Hub of a corner-sweeping brush under a robot vacuum cleaner. It holds three bristle tufts and turns on a motor's stub. Heights are from the floor, on the stub's line.

- Stub: 4.5 mm square, from 11.3 down to 5.4 mm. Two opposite faces have a groove 0.33 mm deep at 9 mm.
- Seat round the stub: 35 mm across, at 7 mm. A ring 17.2 mm across stands on it and ends at 5.6 mm. Both are open to 10.6 mm across round the stub.
- Tufts: root 10 × 4.6 × 1.5 mm, 49 mm of free bristle, spaced at 120°.
- Only bristles may touch a flat floor. The tufts' roots end some 30 mm out from the stub's line.
- 150 rpm, up to 0.04 N m.
- The machine drives over sills of 10 mm with the brush turning.
- The owner pulls it off and pushes it on by hand.
- 200,000 a year.

A sill of 10 mm is higher than the brush's arms, so they must give way. I mould the whole hub in TPU and thin each arm from 2.5 to 1.4 mm over a short neck, where it folds up.

The three arms are 22 mm long and slope down by 8° to bring the bristles to the floor. They end 1 mm above it, and the hub's face stays 3.6 mm clear.

The socket is square, about 0.1 mm wider than the stub. Two soft beads click into the grooves; their ramps of 27° let the hub go on and off by hand, and they strip off the mould's core without a slide. A small finger tab gives a grip. The owner can push the hub on in four ways. With grooves in only two of the stub's faces, the beads meet plain faces in two of these ways: they are squeezed by 0.3 mm each, don't click, and leave only friction to hold the brush. So I ask the stub's designer for the same groove, 0.33 mm deep at 9 mm, in the other two faces too. The hub's two beads then click whichever way it goes on, and need no change.

The hub's upper side is hollow, 18.1 mm across, and fits over the fixed ring. Hair then has to climb over that ring to reach the stub. Each tuft's root lies in a pocket on the arm's upper side, away from the floor. The pocket is open above and at the arm's end, so the arm is moulded over the root to hold it.

CAD program (build123d, mm):

```python
"""Brush hub, drawn upside down: z runs along the stub's line toward the floor, which lies at z = 79."""

import math
from functools import cache
from build123d import *

DRAFT = 0.7
SIDES = (1, -1)  # left, right
HUB_D, HUB_Z, HUB_TOP = 21.5, 72.4, 75.4
ARM_ROOT, ARM_LEAN, ARM_L, ARM_W, ARM_T = (8.6, HUB_Z), 8, 22, 6.6, 2.5  # the arms end 1 above the floor: only the bristles touch it
NECK, NECK_T = (2.8, 10.2), 1.4  # where an arm folds up on a sill
TUFT_ROOT = (10, 4.6, 1.5)  # length, width, thickness
STUB, BEAD, BEAD_Z = 4.5, 0.3, 70  # square, and the beads that click into its groove
CUT = Mode.SUBTRACT
ALONG_X = Plane.YZ  # sketches on it are drawn in (y, z)


def polar(at, r, turn):
    return at[0] + r * math.cos(math.radians(turn)), at[1] + r * math.sin(math.radians(turn))


def outline(points, r=0, grow=0):
    """A polygon with its corners rounded to r."""
    area = sum(a[0] * b[1] - a[1] * b[0] for a, b in zip(points, [*points[1:], points[0]]))
    wire = Wire.make_polygon([tuple(p) for p in (points if area > 0 else points[::-1])])
    face = Face(wire.offset_2d(grow, kind=Kind.INTERSECTION) if grow else wire)
    return face.fillet_2d(r + grow, face.vertices()) if r and r + grow > 0.2 else face


def oblong(x0, x1, y0, y1, r=0, grow=0):
    (x0, x1), (y0, y1) = sorted((x0, x1)), sorted((y0, y1))
    return outline([(x0 - grow, y0 - grow), (x1 + grow, y0 - grow), (x1 + grow, y1 + grow), (x0 - grow, y1 + grow)], r and r + grow)


def tile(at, length, width, turn=0, r=0):
    return Pos(*at) * Rot(0, 0, turn) * oblong(-length / 2, length / 2, -width / 2, width / 2, r)


def disc(at, d):
    return Face(Wire.make_circle(d / 2, Plane((at[0], at[1], 0))))


def drawn(face, z0, z1, true=None, angle=DRAFT):
    """The face drawn from z0 to z1, narrowing by the draft on its way. It has its true size at z0, or at true."""
    way = Vector(0, 0, 1 if z1 > z0 else -1)
    solid = Solid.extrude(Pos(0, 0, z0) * face, (0, 0, z1 - z0))
    if not angle:
        return solid
    walls = [f for f in solid.faces() if abs(f.normal_at().Z) < 0.5]
    return solid.draft(walls, Plane((0, 0, z0 if true is None else true), z_dir=way), angle)


def straight(face, z0, z1):
    return drawn(face, z0, z1, angle=0)


def posts(points, d, z0, z1, true=None, angle=DRAFT):
    return [drawn(disc(p, d), z0, z1, true, angle) for p in points]


def bores(points, d, z0, z1):
    return [straight(disc(p, d), z0, z1) for p in points]


def turned(profile, r=0, corners=()):
    """A profile of (radius, z) turned about z, with the listed corners rounded to r."""
    face = outline(profile)
    if r:
        face = face.fillet_2d(r, [v for v in face.vertices() if any(math.dist((v.X, v.Y), profile[k]) < 1e-6 for k in corners)])
    return Solid.revolve(Plane.XZ * face, 360, Axis.Z)


def across(face, x0, x1):
    """A (y, z) outline drawn straight along x."""
    return ALONG_X * straight(face, x0, x1)


def lengthwise(face, y0, y1, true=None, angle=DRAFT):
    """An (x, z) outline drawn along y."""
    return Plane.XZ * drawn(face, -y0, -y1, None if true is None else -true, angle)


def arm_side(x0, x1, z0, z1):
    """Side view of a stretch of a leaning arm, from x0 to x1 along it."""
    start, end = (polar(ARM_ROOT, x, ARM_LEAN) for x in (x0, x1))
    return outline([(x, z + rise / math.cos(math.radians(ARM_LEAN))) for (x, z), rise in ((start, z0), (end, z0), (end, z1), (start, z1))])


def bead(side, grow=0):
    """Section (y, z) of a bead or its groove, with a ramp of 27 degrees each way."""
    tip = STUB / 2 - BEAD - grow
    return outline([(side * y, BEAD_Z + z) for y, z in ((tip, -0.2), (tip, 0.2), (tip + 0.6, 1.4), (tip + 0.6, -1.4))])


def finger_tab():
    return Rot(0, 0, 60) * outline([(HUB_D / 2 - 3, -4.4), (16, -1.9), (16, 1.9), (HUB_D / 2 - 3, 4.4)], 1)


@cache
def make_brush_hub():
    """Its socket slides on to the stub, and a bead in two of its faces clicks into the groove."""
    r, (root, wide, thick), socket = HUB_D / 2, TUFT_ROOT, STUB + 0.1
    arm = lengthwise(arm_side(0, ARM_L, 0, ARM_T), -ARM_W / 2, ARM_W / 2, angle=0)
    with BuildPart() as hub:
        add(turned([(0, HUB_Z), (r, HUB_Z), (r - 0.1, HUB_TOP), (0, HUB_TOP)], 1.3, [2]))
        with PolarLocations(0, 3):
            add(arm.chamfer(0.9, None, arm.edges().filter_by(lambda e: e.length > ARM_L - 1).group_by(Axis.Z)[-1]))
        add(straight(finger_tab(), HUB_TOP - 2.4, HUB_TOP - 0.4))
        add(straight(disc((0, 0), HUB_D - 3.4), HUB_Z - 1, HUB_TOP - 1.5), mode=CUT)
        add(posts([(0, 0)], 9.4, HUB_TOP - 1, HUB_Z - 4.5))
        add([drawn(tile((0, 0), socket, socket), HUB_Z - 5, HUB_TOP - 1.5, true=BEAD_Z), *bores([(0, 0)], 4.6, HUB_TOP - 0.2, HUB_TOP + 1)], mode=CUT)
        add([across(bead(s), -1.5, 1.5) for s in SIDES])
        with PolarLocations(0, 3):
            add(lengthwise(arm_side(ARM_L - root - 0.7, ARM_L + 1, -1, thick + 0.03), -wide / 2 - 0.03, wide / 2 + 0.03, angle=0), mode=CUT)
            add(lengthwise(arm_side(*NECK, -1, ARM_T - NECK_T), -ARM_W, ARM_W, angle=0), mode=CUT)
    return hub.part


result = make_brush_hub()
```
